Beside the steered drive wheel of a forklift there is free space for counterweight, two pieces one above the other on each side. Each should weigh 50 kg or more.

Datum: the steering axis, x forward, y outward. A 12 mm steel wall has its inner face at y = 401. For each weight it has two 17.5 mm holes, at x = -90 and -40. The second row is 120 above the first. There is 65 free below the first row and 80 above the second. The turning drive unit sweeps a radius of 178; keep 15 clear. The skirt's inner face lies at about x = -245, and turns into the wall with a corner of 102 mm radius, centred at x = -138, y = 303. A 6 mm scanner lead comes down inside that corner. Forward there is room to x = 170.

Floor joints shake the truck: reckon with three times the weight. Screws can only be reached from outside the wall. 1,200 a year.

The rows of holes are 120 apart, so each weight is 110 mm plate, and hangs on its own screws with 10 between the two. It is flame-cut S235: the cheapest mass, with no pattern to pay for.

Plate of 120 mm would fill the height, but with no gap to spare. Rolled plate this thick can come 2 mm over size, and the 17.5 mm holes let the two rows of M16 screws give way by only 1.5 mm, so some pairs couldn't be screwed on. At 110 mm, plate that is 2 mm over size still leaves 8 between the weights.

The inner face stands at y = 205, which leaves 27 mm to the turning drive unit. The block runs from x = -230 to 120. Its outer rear corner is cut off by 110 mm at 45 degrees, which leaves about 45 mm to the skirt's round corner for the scanner lead. What remains weighs 54 kg, over the 50 asked.

Two M16 threads, 34 deep, are tapped into the outer face at mid-height, to take screws from outside the wall. The centre of mass hangs 104 mm inside it. At three times the weight, 1.59 kN x 104 / 55 gives 3 kN of pull, shared by two M16 screws.

The part in build123d (millimetres):

```python
"""Rear weight. Bolted to the inside of the 12 mm wall; its cut corner leaves room for the scanner's lead.
Here the steering axis stands at x = -60, and the weight's underside is z = 0."""

import math
from build123d import *

SIDE_Y = 413
CHEEK_PLATE_T = 12
BAY_Y = SIDE_Y - CHEEK_PLATE_T              # the wall's inner face
WEIGHT_X, WEIGHT_Y, WEIGHT_T, WEIGHT_CORNER = (-290, 60), 205, 110, 110  # two weights hang on each side of the drive wheel, 10 apart
WEIGHT_BOLT_XS = (-150, -100)
UP = (0, 0, 1)
FORE = (1, 0, 0)
LEFT = (0, 1, 0)
CUT = Mode.SUBTRACT
PITCH = {3: 0.5, 4: 0.7, 5: 0.8, 6: 1, 8: 1.25, 10: 1.5, 12: 1.75, 16: 2}


def at(x, y, z, way=UP, across=None):
    """A place whose own z points along way."""
    return Location(Plane((x, y, z), x_dir=across or (LEFT if abs(way[0]) > 0.9 else FORE), z_dir=way))


def outline(points, broken=fillet):
    """A sketch through corner points; a third number rounds that corner."""
    flat = [p[:2] for p in points]
    turning = sum(a[0] * b[1] - a[1] * b[0] for a, b in zip(flat, flat[1:] + flat[:1]))
    with BuildSketch() as sketch:
        Polygon(*(flat if turning > 0 else flat[::-1]), align=None)
        for size in sorted({p[2] for p in points if len(p) > 2}):
            broken([sketch.vertices().sort_by_distance(p[:2])[0] for p in points if p[2:] == (size,)], size)
    return sketch.sketch


def rounds(points, d, z0, z1, mode=Mode.ADD, on=Location()):
    add([on * Pos(x, y, z0) * Solid.make_cylinder(d / 2, z1 - z0) for x, y in points], mode=mode)


def boss(d, z0, z1, mode=Mode.ADD, on=Location()):
    rounds([(0, 0)], d, z0, z1, mode, on)


def spun(profile, mode=Mode.ADD, on=Location()):
    """Revolves (diameter, z) points about the z of on; a third number chamfers that corner."""
    half = outline([(p[0] / 2, *p[1:]) for p in profile], chamfer)
    revolve(on * Plane.XZ.location * half, Axis(on.position, on.z_axis.direction), mode=mode)


def drilled(place, d, depth):
    """A blind hole down the -z of place, ending in a 118 degree point."""
    spun([(0, 0), (d, 0), (d, -depth), (0, -depth - d / 2 / math.tan(math.radians(59)))], CUT, place)


def tapped(place, d, depth, pitch=None):
    """A blind thread, with its core hole three pitches deeper."""
    pitch = pitch or PITCH[d]
    drilled(place, d - pitch, depth + 3 * pitch)
    boss(d, -depth, 0, CUT, place)


rear, front = WEIGHT_X
with BuildPart() as part:
    extrude(outline([(front, WEIGHT_Y, 10), (front, BAY_Y, 10), (rear + WEIGHT_CORNER, BAY_Y), (rear, BAY_Y - WEIGHT_CORNER, 20), (rear, WEIGHT_Y, 10)]), amount=WEIGHT_T)
    for x in WEIGHT_BOLT_XS:
        tapped(at(x, BAY_Y, WEIGHT_T / 2, LEFT), 16, 34)

result = part.part
```
